Design the lower half of a hull robot's watertight electronics box; 20 are needed a year. Datum: the middle of the cover joint, y to the rear, z up. It holds a 176 x 112 x 76 mm battery, three 54 x 50 x 28 mm motor drivers that need a metal floor for cooling, and a tray at z = -19. Each driver has two M3 screws, 44 mm apart and 20 mm ahead of its middle. The cover follows this part's rim and screw pattern, and seals on 3.53 mm cord. Twelve fittings enter the rear: M16 six times at z = -42; M12, M12, M10, M16, M10, M12 at z = -79; all at 31 mm pitch. The tracks' mounts meet it at x = ±121, y = -78.5 and 77.5, z = -71, by M6. A front plate lies at y = -132.5, on M5 screws at x = ±52 (z = -84, -63) and x = 0 (z = -63). Cable ties are screwed on by M3: two under the belly at x = -96, y = -22.5 and 62.5, and one on the flange's front edge at x = -20, z = -11. The sea presses with 5 bar.

Pressure, sealing and cooling all favour one solid piece. At 20 a year I mill it from a 6061-T6 block, with no weld to leak or warp the joint.

The room is 202 x 203 mm. Its side and front walls are 6 mm thick. The rear wall is 8 mm, for the fittings' threads. The floor is 8 mm, and 6 mm over a shallow pocket in the belly. A low cross wall behind the battery locates it and stiffens the floor. The panel in front of it is 202 x 115 mm; taken as clamped and 6 mm thick, it sees 0.49 x 0.5 x 115² / 6² = 90 MPa.

The 18 mm flange keeps the joint flat. It has a 4.8 x 2.7 mm cord groove and 17 open slots for M4 screws outside the seal, so no screw hole can leak. Ribs 14 mm wide reach out to the front plate and the tracks' mounts, and their blind threads stay outside the dry room. Six pillars carry the tray.

The model, in CadQuery:

```python
"""Tub. The figures count y from the robot's brush axis and z from the hull; the solid's origin is the middle of the cover joint, at y = BOX_Y and z = LID_Z."""

import math
import cadquery as cq

SIDES = (-1, 1)

PITCH = {3: 0.5, 4: 0.7, 5: 0.8, 6: 1, 8: 1.25, 10: 1.5}
CLEAR = {3: 3.4, 4: 4.5, 5: 5.5, 6: 6.6, 8: 9, 10: 11}
BOX_W, BOX_FRONT, BOX_REAR, BOX_R = 232, 205, 440, 8
BOX_Y, BOX_L = (BOX_FRONT + BOX_REAR) / 2, BOX_REAR - BOX_FRONT
TUB_Z, TUB_FLOOR, FLANGE_Z, LID_Z = 119, 127, 208, 226
OVERHANG, RIM, REAR_WALL, INSIDE_R = 9, 15, 8, 10.5
TUB_REAR = BOX_REAR - OVERHANG
ROOM_FRONT, ROOM_REAR, ROOM_W = BOX_FRONT + RIM, TUB_REAR - REAR_WALL, BOX_W - 2 * RIM
LID_GROOVE_W = 4.8
LID_GROOVE_DEEP = 2.7
LID_RING_IN = 10.6
SLOT_IN = 4.5
LID_SCREWS = (*((x, BOX_FRONT + SLOT_IN) for x in (-84, -28, 28, 84)), *((x, BOX_REAR - SLOT_IN) for x in (-62, 0, 62)),
              *((s * (BOX_W / 2 - SLOT_IN), y) for s in SIDES for y in (220, 262, 315, 370, 425)))
RIB_W, RIB_X, RIB_Y, CENTRE_RIB_TOP = 14, 52, 190, 175
FRONT_SCREWS = ((-RIB_X, 142), (-RIB_X, 163), (0, 163), (RIB_X, 163), (RIB_X, 142))  # (x, z)
SPACERS, SPACER_X = ((244, 155), (400, 155)), 121
RIB_FOOT_Z, BELLY_POCKET = 146, (150, 100, 2)
TIE = (-20, 215)  # (x, z)
PILLARS = tuple((s * 96, y) for s in SIDES for y in (255, 300, 385))
PILLAR_R = 7
TRAY_Z = 207
BELLY_TIES = PILLARS[1:3]  # the brush cable and the low pod's lead run under the tub, away from the belts
BAY_WALL = (335, 341, 150)  # from, to and top of the wall behind the battery
BATTERY = (176, 112, 76)  # 13S3P of 21700 cells
BATTERY_Y = BAY_WALL[0] - 1 - BATTERY[1] / 2
DRIVER_Y = 371
DRIVER_X = (-60, 0, 60)
DRIVER_HOLES = ((-22, -20), (22, -20))
PORT_PITCH, PORT_LOW, PORT_HIGH = 31, 147, 184  # two rows in the rear wall
PORT_X = tuple((k - 2.5) * PORT_PITCH for k in range(6))
PORTS = {name: (x, z, d) for z, row in ((PORT_HIGH, (("left power", 16), ("left signal", 16), ("brush", 16), ("charge", 16), ("right power", 16), ("right signal", 16))),
                                        (PORT_LOW, (("low pod", 12), ("aerial", 12), ("test", 10), ("relief", 16), ("depth", 10), ("high pod", 12))))
         for x, (name, d) in zip(PORT_X, row)}


def side_view(z):
    """A workplane for sketching in the robot's x and y, at the robot's height z."""
    return cq.Workplane("XY", origin=(0, -BOX_Y, z - LID_Z))


def end_view(y):
    """A workplane for sketching in the robot's x and z; it looks to the front."""
    return cq.Workplane("XZ", origin=(0, y - BOX_Y, -LID_Z))


def block(width, length, radius, y, low, high):
    """A block with round upright edges, its middle at y, between two heights."""
    return side_view(low).moveTo(0, y).rect(width, length).extrude(high - low).edges("|Z").fillet(radius)


def tapped(plane, points, d, depth):
    """Blind threads, with two pitches of core hole under them; a negative depth runs against the plane's normal."""
    places = plane.pushPoints(points)
    core = places.circle((d - PITCH[d]) / 2).extrude(depth + math.copysign(2 * PITCH[d], depth))
    return places.circle(d / 2).extrude(depth).union(core)


LID_RING = (BOX_W - 2 * LID_RING_IN, BOX_L - 2 * LID_RING_IN, 14)  # width, length and corner radius

# body with the front ribs
body = block(BOX_W - 2 * OVERHANG, BOX_L - 2 * OVERHANG, INSIDE_R, BOX_Y, TUB_Z, FLANGE_Z)
body = body.union(
    side_view(TUB_Z)
    .pushPoints([(x, RIB_Y) for x in (-RIB_X, 0, RIB_X)])
    .box(RIB_W, BOX_Y - RIB_Y, FLANGE_Z - TUB_Z, centered=(True, False, False))
)
body = (
    body.edges("|Z")
    .filter(lambda e: abs(e.Center().y + BOX_L / 2 - OVERHANG) < 0.01 and abs(e.Center().x) < 2 * RIB_X - RIB_W)
    .fillet(INSIDE_R)
)

# side ribs for the spacers
ribs = block(BOX_W - 2 * OVERHANG, BOX_L - 2 * OVERHANG, INSIDE_R, BOX_Y, RIB_FOOT_Z, FLANGE_Z)
ribs = ribs.union(
    side_view(RIB_FOOT_Z)
    .pushPoints([(0, y) for y, _ in SPACERS])
    .rect(2 * SPACER_X, RIB_W)
    .extrude(FLANGE_Z - RIB_FOOT_Z)
)
ribs = (
    ribs.edges("|Z")
    .filter(lambda e: abs(abs(e.Center().x) - BOX_W / 2 + OVERHANG) < 0.01
            and any(abs(e.Center().y + BOX_Y - y) < RIB_W / 2 + 0.01 for y, _ in SPACERS))
    .fillet(INSIDE_R)
)

tub = block(BOX_W, BOX_L, BOX_R, BOX_Y, FLANGE_Z, LID_Z).union(body).union(ribs)
tub = tub.cut(block(*BELLY_POCKET[:2], INSIDE_R, BATTERY_Y, TUB_Z, TUB_Z + BELLY_POCKET[2]))
tub = tub.cut(
    side_view(CENTRE_RIB_TOP)
    .moveTo(0, RIB_Y)
    .box(2 * RIB_X - RIB_W - 2, BOX_FRONT - RIB_Y, FLANGE_Z - CENTRE_RIB_TOP, centered=(True, False, False))
)

# the room inside, round the pillars
tub = tub.cut(block(ROOM_W, ROOM_REAR - ROOM_FRONT, INSIDE_R, (ROOM_FRONT + ROOM_REAR) / 2, TRAY_Z, LID_Z))
for front, rear, z in ((ROOM_FRONT, ROOM_REAR, BAY_WALL[2]), (ROOM_FRONT, BAY_WALL[0], TUB_FLOOR), (BAY_WALL[1], ROOM_REAR, TUB_FLOOR)):
    room = block(ROOM_W, rear - front, INSIDE_R, (front + rear) / 2, z, TRAY_Z)
    room = room.cut(
        side_view(z)
        .pushPoints([(x + math.copysign(5, x), y) for x, y in PILLARS])
        .circle(PILLAR_R + 5)
        .extrude(TRAY_Z - z)
    )
    room = (
        room.edges("|Z")
        .filter(lambda e: abs(abs(e.Center().x) - ROOM_W / 2) < 0.01
                and any(abs(e.Center().y + BOX_Y - y) < PILLAR_R + 5.01 for _, y in PILLARS))
        .fillet(INSIDE_R)
    )
    tub = tub.cut(room)

# groove for the cover's seal
ring_w, ring_l, ring_r = LID_RING
groove = block(ring_w + LID_GROOVE_W, ring_l + LID_GROOVE_W, ring_r + LID_GROOVE_W / 2, BOX_Y, LID_Z - LID_GROOVE_DEEP, LID_Z)
groove = groove.cut(block(ring_w - LID_GROOVE_W, ring_l - LID_GROOVE_W, ring_r - LID_GROOVE_W / 2, BOX_Y, LID_Z - LID_GROOVE_DEEP, LID_Z))
tub = tub.cut(groove)

# open slots for the cover's screws
end_slots = [(x, BOX_REAR if y > BOX_Y else BOX_FRONT) for x, y in LID_SCREWS if abs(x) < ROOM_W / 2]
side_slots = [(math.copysign(BOX_W / 2, x), y) for x, y in LID_SCREWS if abs(x) > ROOM_W / 2]
for points, angle in ((end_slots, 90), (side_slots, 0)):
    tub = tub.cut(
        side_view(FLANGE_Z)
        .pushPoints(points)
        .slot2D(2 * SLOT_IN + CLEAR[4], CLEAR[4], angle)
        .extrude(LID_Z - FLANGE_Z)
    )

tub = tub.cut(tapped(side_view(TRAY_Z), PILLARS, 4, -10))
tub = tub.cut(tapped(side_view(TUB_FLOOR), [(x + u, DRIVER_Y + v) for x in DRIVER_X for u, v in DRIVER_HOLES], 3, -4.8))
tub = tub.cut(tapped(end_view(RIB_Y), FRONT_SCREWS, 5, -12))
tub = tub.cut(tapped(side_view(TUB_Z), BELLY_TIES, 3, 6))
tub = tub.cut(tapped(end_view(BOX_FRONT), [TIE], 3, -6))
for s in SIDES:
    tub = tub.cut(tapped(cq.Workplane("YZ", origin=(s * SPACER_X, -BOX_Y, -LID_Z)), SPACERS, 6, -s * 13))
for x, z, d in PORTS.values():
    tub = tub.cut(end_view(TUB_REAR).moveTo(x, z).circle(d / 2).extrude(REAR_WALL + 1))

result = tub
```
